This pulley turns a drive's torque of up to 16 N m into at least 500 N of belt pull on a linear axis; the belt is an AT10 type, 16 mm wide, with 2 mm of back over its tooth land. It is fixed on a steel hub with a 28.05 mm seat, against a collar 32 mm across that stands 10.5 mm from the middle, with an 8 x 7 x 18 mm key reaching 17 mm from the axis, and carries a 1 mm steel flange with a 42.2 mm bore on each side. The housing leaves a radius of 31 mm for the belt's back and 12 mm to each side of the middle; the pull reverses with every stroke, and 600 pulleys are made a year.

For 500 N from 16 N m the pitch radius may be 32 mm at most, but the housing decides sooner. Nineteen teeth would put the belt's back at 31.3 mm, and it would rub. Eighteen put it at 29.7 mm and give 16 / 0.0286 = 559 N.

The pulley is sawn from hobbed AT10 bar in 6061-T6, then bored true to its teeth. The gaps have flat floors, 5.4 mm from flank to flank, on which the belt's teeth seat while they drive on their flanks.

The toothed part is 18 mm wide, 1 mm more than the belt on each side. A 42 mm spigot centres each flange, and a thin rim on it is rolled out to hold the flange without screws. The bore is 28 mm, so the pulley shrinks onto its hub at about 150 °C and the reversing pull doesn't work the key loose.

CAD program (build123d, mm):

```python
"""Pulley."""

from math import radians, tan
from build123d import *

LEAD_IN = 0.5  # chamfer at bores, seats and shaft ends
TOOTH_H = 2.5
FLANK = 25
TEETH, PULLEY_D, PULLEY_W = 18, 55.45, 18  # cut from AT10 toothed bar
GAP_W, GAP_R, CREST_R = 5.4, 0.5, 0.6  # the belt's teeth seat on the gaps' flat floors and drive on their flanks
FLANGE_T = 1
SPIGOT_D, RIM_W, RIM_H = 42, 0.8, 0.5  # a rim on each spigot is rolled out over the flange
BOSS = PULLEY_W / 2 + FLANGE_T + RIM_H  # the pulley's faces, from its middle
PULLEY_BORE = 28  # H7
KEY_W = 8
KEY_TO = 17.3


def mirrored(points):
    """An outline from its half at +x."""
    return points + [(-x, y) for x, y in reversed(points)]


def flanked(tip, height, at=0.0):
    """A belt tooth, or the gap for one: its tip lies on y = at, and it widens upward."""
    return mirrored([(tip / 2, at), (tip / 2 + height * tan(radians(FLANK)), at + height)])


def pulley_section():
    root = PULLEY_D / 2 - TOOTH_H
    with BuildSketch() as gap:
        Polygon(*flanked(GAP_W, 2 * TOOTH_H, root), align=None)
        fillet(gap.vertices().group_by(Axis.Y)[0], GAP_R)
    with BuildSketch() as section:
        Circle(PULLEY_D / 2)
        with PolarLocations(0, TEETH, start_angle=-90):
            add(gap.sketch, mode=Mode.SUBTRACT)
        fillet([v for v in section.vertices() if Vector(v).length > PULLEY_D / 2 - 0.01], CREST_R)
    return section.sketch


rolled = True

section = pulley_section()
with BuildPart() as pulley:
    extrude(section, amount=PULLEY_W / 2, both=True)
    Cylinder(SPIGOT_D / 2, 2 * BOSS)
    Cylinder(PULLEY_BORE / 2, 2 * BOSS, mode=Mode.SUBTRACT)
    chamfer([e for e in pulley.edges().filter_by(GeomType.CIRCLE) if e.is_closed and e.radius < SPIGOT_D / 2 - RIM_W], LEAD_IN)
    with BuildSketch(Plane.XZ):  # the rims stand up from the faces until they are rolled out
        r, z = (SPIGOT_D / 2 + RIM_W / 2, BOSS - RIM_H / 2) if rolled else (SPIGOT_D / 2 - RIM_W / 2, BOSS + RIM_H / 2)
        with Locations((r, -z), (r, z)):
            Rectangle(RIM_W, RIM_H)
    revolve(axis=Axis.Z)
    with Locations((KEY_TO / 2, 0, 0)):
        Box(KEY_TO, KEY_W, 2 * BOSS, mode=Mode.SUBTRACT)

result = pulley.part
```
